In a drone motor, a bearing can't sit directly against the shaft's flange, because a fillet is in the way. A loose piece between them has to be the bearing's shoulder.

- Shaft: 25 mm, with a 2 mm fillet up to a flange of 52 mm.
- Distance from flange to bearing: 3 mm.
- Bearing: the inner ring is 34 mm across. The outer ring round it stands still and must not be touched.
- Axial load: up to 12 kN, mostly from the screws that clamp the bearings' inner rings. The piece turns with the shaft.
- Rain and wash water can reach it.
- 1,000 a year.

A plain turned ring does it, 3 mm thick, in stainless 303 because water gets in.

The bore is 25.2 mm, so the ring slides over the journal. Its upper inner edge has a 2 mm chamfer, which opens the bore to 29.2 mm at the flange. The fillet ends at 29 mm, so the ring lies flat on the flange and doesn't ride up on the curve.

The outside is 33 mm. That stays 0.5 mm inside the edge of the inner ring, clear of the standing one. Against the flange the contact runs from 29.2 to 33 mm, about 186 mm², so 12 kN presses with 65 MPa.

The model, in CadQuery:

```python
"""Abutment ring. It bridges the shaft's fillet, and is the shoulder of the upper bearing."""

import cadquery as cq

BEARING_BORE = 25
BEARING_W = 12
BEARING_Z = (16, 52)
HUB_TOP = BEARING_Z[1] + BEARING_W
FLANGE_Z = (67, 75)
SHAFT_FILLET, ABUTMENT_D = 2, 33
SPACER_BORE = BEARING_BORE + 0.2
ABUTMENT_T = FLANGE_Z[0] - HUB_TOP

result = (
    cq.Workplane("XY")
    .circle(ABUTMENT_D / 2)
    .circle(SPACER_BORE / 2)
    .extrude(ABUTMENT_T)
    .faces(">Z")
    .edges(cq.selectors.RadiusNthSelector(0))
    .chamfer(SHAFT_FILLET)
)
```
